- Closes the USB-C port in the belly of a cat toy car against hair and dust, and must not get lost.
- Datum: floor under the axle's middle; x left, y back, z up, in mm.
- Port: 12.8 long in y, 6.9 wide, corners 0.7, centred at (10, −37.2). The socket's mouth is at z 10.4.
- Belly skin: z 4.0 at the port's centre, curving up to the left and to the front, where it is at z 7.1 in the middle of the port's front edge; z 2.8 at (9, −19.2). The shell can be recessed to suit the cover, which must lie flush.
- Anchor: a ⌀3.1 hole at (9, −19.2), through a boss whose top is at z 6.
- Opens 120 degrees, clear of a plug's grip of 12.35 × 6.5.
- A finger lifts it from the left. Whatever stands outside the skin stays above z 4 and inside x 19.
- Stays shut when a paw brushes it. 200,000 a year.

It has to seal, bend and stay attached, so one TPU moulding does all three. A hinged hard lid would need a pin and a catch.

The flap is 1 mm thick and overlaps the port by 0.7 mm. Behind it a hollow rim, 0.15 mm larger than the port on each side, is squeezed in; a 0.3 mm chamfer leads it. I expect it to pull out at about 10 N, which is to be tested.

A strap 3.4 mm wide has 8.7 mm of free length. Bent evenly through 120 degrees it takes a radius of about 4.2 mm, so its surface stretches by 0.5 / 4.2 = 12%, which TPU stands. The strap ends in a 3 mm stud whose barb, 4.1 mm across, catches on top of the boss. The barb strips out of the core.

A tab 4 mm wide reaches out to x 17 at z 4.4, where a fingertip finds it under the curve of the belly.

The model, in build123d:

```python
"""Charging cover."""

import math
from functools import cache
from build123d import *

RIB = 1.0
DRAFT = 0.6  # degrees
BODY_R = 24
NOSE_Y, STERN_Y = -29, -3  # centres of its two round ends
SEAM_Z = 21  # the shells part at the widest line, which leaves a hairline round the nose
BELLY_Z = 2.5
TAB_X, TAB_W, TAB_Z = 17, 4, 4.4
SIDE_X = 11.6
USB_T = 3.26
USB_Y, USB_Z = -37.2, 10.4
USB_X = SIDE_X - USB_T / 2
PORT_L, PORT_W, PORT_R = 12.8, 6.9, 0.7  # room for the 12.35 x 6.5 grip of a USB Type-C plug, even with square corners
FLAP_T, FLAP_LIP, FLAP_PLUG, FLAP_GRIP = 1, 0.7, 2.8, 0.15  # the cover's plug is so much larger than the port, all round
FLAP_LEAD = 0.3  # the chamfer that leads the plug in
TETHER_X, TETHER_Y, TETHER_W, TETHER_D, TETHER_BARB, TETHER_Z = 9, -19.2, 3.4, 3, 0.55, 6
SLOPE = math.tan(math.radians(DRAFT))
BASE = (Align.CENTER, Align.CENTER, Align.MIN)


def post(x, y, d, tip, root):
    """A round boss or core pin, d across at its tip, that grows toward its root by the draft."""
    with BuildPart() as boss:
        with Locations(Plane((x, y, tip), z_dir=(0, 0, root - tip))):
            Cone(d / 2, d / 2 + abs(root - tip) * SLOPE, abs(root - tip), align=BASE)
    return boss.part


def drafted(outline, x, y, tip, root):
    """An outline that stands on z = root and narrows toward z = tip."""
    with BuildPart() as prism:
        extrude(outline, amount=abs(tip - root), taper=DRAFT)
    return Plane((x, y, root), (1, 0, 0), (0, 0, tip - root)) * prism.part


def block(x0, x1, y0, y1, tip, root, r=0):
    """A rib, pad or pocket with these sizes at its tip, drafted toward its root; r rounds its corners."""
    grow = abs(root - tip) * SLOPE
    width, length = abs(x1 - x0) + 2 * grow, abs(y1 - y0) + 2 * grow
    with BuildSketch() as outline:
        if not r:
            Rectangle(width, length)
        elif 2 * r < min(abs(x1 - x0), abs(y1 - y0)) - 0.01:
            RectangleRounded(width, length, r + grow)
        else:
            SlotOverall(max(width, length), min(width, length), rotation=90 * (length > width))
    return drafted(outline.sketch, (x0 + x1) / 2, (y0 + y1) / 2, tip, root)


def oval(x, y, length, width, tip, root):
    """A round-ended pad or pocket, long in x or y."""
    return block(x - length / 2, x + length / 2, y - width / 2, y + width / 2, tip, root, min(length, width) / 2)


def turned(*points):
    """A body of revolution about z through (radius, z) points."""
    with BuildPart() as body:
        with BuildSketch(Plane.XZ):
            Polygon(*points, align=None)
        revolve(axis=Axis.Z)
    return body.part


@cache
def hull(side, inset=0):
    """The capsule above (1) or below (-1) the seam, so far under its skin."""
    r = BODY_R - inset
    bend = r if side > 0 else SEAM_Z - BELLY_Z - inset
    with BuildPart() as quarter:
        with BuildSketch(Plane.XZ.offset(-NOSE_Y)) as profile:
            with BuildLine():
                CenterArc((r - bend, SEAM_Z), bend, 0, 90 * side)
                Polyline((r, SEAM_Z), (0, SEAM_Z), (0, SEAM_Z + side * bend), *([(r - bend, SEAM_Z - bend)] if side < 0 else []))
            make_face()
        revolve(axis=Axis((0, NOSE_Y, 0), (0, 0, -1)), revolution_arc=180)
        mirror(about=Plane.XZ.offset(-(NOSE_Y + STERN_Y) / 2))
        extrude(profile.sketch + profile.sketch.mirror(Plane.YZ), amount=STERN_Y - NOSE_Y, dir=(0, 1, 0))
    return quarter.part


def port_pocket(grow=0, more=0):
    """The recess under the charging socket."""
    return block(USB_X - PORT_W / 2 - grow, USB_X + PORT_W / 2 + grow, USB_Y - PORT_L / 2 - grow, USB_Y + PORT_L / 2 + grow, USB_Z + more, 0, max(PORT_R + grow, 0.3))


@cache
def flap_outline(grow=0):
    """The charging cover in plan: a flap, a strap, and a pad for its stud."""
    with BuildPart() as outline:
        add(port_pocket(FLAP_LIP + grow))
        add(block(TETHER_X - TETHER_W / 2 - grow, TETHER_X + TETHER_W / 2 + grow, USB_Y, TETHER_Y, USB_Z, 0))
        add(post(TETHER_X, TETHER_Y, TETHER_D + 2 * (FLAP_LIP + grow), USB_Z, 0))
    return outline.part


@cache
def make_charging_cover():
    # A flap, flush with the belly, whose rim is squeezed into the port; its long strap ends in a barbed stud
    r, flap_x = TETHER_D / 2, USB_X + PORT_W / 2 + FLAP_LIP
    with BuildPart() as rim:
        add(port_pocket(FLAP_GRIP))
        add(port_pocket(-RIB, 1), mode=Mode.SUBTRACT)
        add(hull(-1, FLAP_T / 2), mode=Mode.INTERSECT)
        add(hull(-1, FLAP_PLUG), mode=Mode.SUBTRACT)
        outside = [e for f in rim.faces() if abs(f.normal_at().Z) < 0.1 and f.normal_at().dot(f.center() - Vector(USB_X, USB_Y)) > 0 for e in f.edges()]
        chamfer([e for f in rim.faces() if f.normal_at().Z > 0.3 for e in f.edges() if e in outside], FLAP_LEAD)
    with BuildPart() as tab:
        add(block(USB_X, flap_x - 0.2, USB_Y - TAB_W / 2, USB_Y + TAB_W / 2, TAB_Z, USB_Z))
        add(hull(-1, FLAP_T / 2), mode=Mode.SUBTRACT)
        add(oval((USB_X + TAB_X) / 2 + 1, USB_Y, TAB_X - USB_X - 2, TAB_W - 0.2, TAB_Z, TAB_Z + FLAP_T))
    with BuildPart() as cover:
        add(flap_outline())
        add(hull(-1), mode=Mode.INTERSECT)
        add(hull(-1, FLAP_T), mode=Mode.SUBTRACT)
        add(rim.part)
        add(tab.part)
        with Locations((TETHER_X, TETHER_Y, 0)):
            add(turned((0, BELLY_Z + FLAP_T), (r, BELLY_Z + FLAP_T), (r, TETHER_Z), (r + TETHER_BARB, TETHER_Z), (r + TETHER_BARB, TETHER_Z + 0.5), (r - 0.4, TETHER_Z + 2.2), (0, TETHER_Z + 2.2)))
    return cover.part


result = make_charging_cover()
```
